Between the end of a motor's steel stack and its coils sits this insulator, one at each end, 20,000 a year. The stack has twelve teeth 10 mm wide, with tips at a 39 mm radius and roots at 52. Inside 41.3 mm each tooth widens into a shoe 17.6 mm wide, whose back slopes 30° toward the bore. Three 3 mm holes lie behind teeth, on a 108 mm circle at 30°, 150° and 270°. Slot liners 0.25 mm thick stand 3 mm out of the stack and must be backed and kept from slipping lengthwise. On each tooth a needle winds 1.0 mm wire between radii of 41.7 and 51.7 mm, building up 4.3 mm at the inner end and 6.2 at the outer. A 76.9 mm rotor turns inside, a 116 mm metal bore lies outside (at the motor's front end only 109.5 mm from 9 mm beyond the stack), and the winding works at 220 V and up to 120 °C.

Wire tension, heat and voltage point to glass-filled nylon of grade V0, and the many small walls to injection moulding.

Walls 1.3 mm thick stand 3 mm high, flush with the tooth's sides, so the liners lie against them. Above them a 1.3 mm deck reaches 0.25 mm past each side. It covers the liners' cut ends, so they can't creep out.

The deck's edges over each tooth are rounded to R1.2, since the wire bends there under tension. Cheeks hold the coil at both ends: 8.5 mm high and 15 wide at the tip, 10 high and 20 wide at the root. The last layer stands up to 0.5 mm above the outer cheek and relies on varnish.

The bore is 79 mm, about 1 mm clear of the rotor all round, and the outside is 113 mm. The outer cheeks' corners reach a 54.1 mm radius where the front bore narrows, and clear it by 0.6 mm. Three tapered pegs reach 3 mm into the stack. Mould halves part at the deck's underside.

The model, in CadQuery:

```python
"""End insulator. Its walls back the liners where they stand out of the stack; its deck covers their cut ends and keeps them in place."""

import math
import cadquery as cq

SLOTS = 12
AIR_BORE = 78
TOOTH_W = 10
TOOTH_ROOT = 52
SHOE_BACK = 41.3
SHOE_SLOPE = 30
PEG_PCD, PEG_HOLE, PEG_L = 108, 3, 3
LINER_T = 0.25
LINER_OVER = 3  # beyond each end of the stack: 3.25 of creepage from wire to iron
INSULATOR_D, INSULATOR_BORE = 113, AIR_BORE + 1
INSULATOR_WALL = 1.3
INSULATOR_T = LINER_OVER + INSULATOR_WALL
CHEEK_W, CHEEK_H = (15, 20), (8.5, 10)  # at the shoe and at the yoke
WIRE_BEND = 1.2


def polar(radius, angle):
    return radius * math.cos(math.radians(angle)), radius * math.sin(math.radians(angle))


def lean(depth, angle):
    return depth * math.tan(math.radians(angle))


PEGS = [polar(PEG_PCD / 2, 30 + 120 * i) for i in range(3)]


def shoe_cap(z, height, cover=0.0, angle=0):
    """The cap over a tooth's shoe, from z up; it reaches so far over the slots, and its walls lean in by the angle."""
    reach, side, back = CHEEK_W[0] / 2, TOOTH_W / 2 + cover, SHOE_BACK + lean(cover, SHOE_SLOPE)
    tip, start = back - lean(reach - side, SHOE_SLOPE), INSULATOR_BORE / 2 - 2
    bore = (
        cq.Workplane("XZ", origin=(0, 0, z))
        .polyline([(0, 0), (INSULATOR_BORE / 2, 0), (INSULATOR_BORE / 2 + lean(height, angle), height), (0, height)])
        .close()
        .revolve(360, (0, 0), (0, 1))
    )
    return (
        cq.Workplane("XY", origin=(0, 0, z))
        .polyline([(reach, start), (reach, tip), (side, back), (-side, back), (-reach, tip), (-reach, start)])
        .close()
        .extrude(height, taper=angle)
        .cut(bore)
    )


root = TOOTH_ROOT - LINER_T
# the cap of one tooth, between the two cheeks that hold its coil
walls = (
    cq.Workplane("XY")
    .pushPoints([(side * (TOOTH_W - INSULATOR_WALL) / 2, (SHOE_BACK + TOOTH_ROOT) / 2) for side in (1, -1)])
    .rect(INSULATOR_WALL, TOOTH_ROOT - SHOE_BACK + 1)
    .extrude(LINER_OVER)
)
bar = (
    cq.Workplane("XZ", origin=(0, TOOTH_ROOT, LINER_OVER + INSULATOR_WALL / 2))
    .rect(TOOTH_W + 2 * LINER_T, INSULATOR_WALL)
    .extrude(TOOTH_ROOT + 0.5 - SHOE_BACK)
    .edges("|Y and >Z")
    .fillet(WIRE_BEND)
)
cheek = (
    cq.Workplane("XY", origin=(0, root + 1.5 / 2, INSULATOR_T))
    .rect(CHEEK_W[1], 1.5)
    .extrude(CHEEK_H[1] - INSULATOR_T, taper=0.6)
)
bobbin = (
    shoe_cap(0, LINER_OVER)
    .union(walls)
    .union(bar)
    .union(shoe_cap(LINER_OVER, CHEEK_H[0] - LINER_OVER, LINER_T, 0.6))
    .union(cheek)
)

deck = (
    cq.Workplane("XY", origin=(0, 0, LINER_OVER))
    .circle(INSULATOR_D / 2)
    .polygon(SLOTS, 2 * root, circumscribed=True)
    .extrude(INSULATOR_WALL)
)
insulator = (
    cq.Workplane("XY")
    .polygon(SLOTS, 2 * (TOOTH_ROOT + INSULATOR_WALL), circumscribed=True)
    .polygon(SLOTS, 2 * TOOTH_ROOT, circumscribed=True)
    .extrude(LINER_OVER)
    .union(deck)
)
for i in range(SLOTS):
    insulator = insulator.union(bobbin.rotate((0, 0, 0), (0, 0, 1), i * 360 / SLOTS))
for x, y in PEGS:
    peg = cq.Solid.makeCone(PEG_HOLE / 2 - 0.15, PEG_HOLE / 2, LINER_OVER + PEG_L, pnt=cq.Vector(x, y, -PEG_L))
    insulator = insulator.union(cq.Workplane(obj=peg))

result = insulator
```
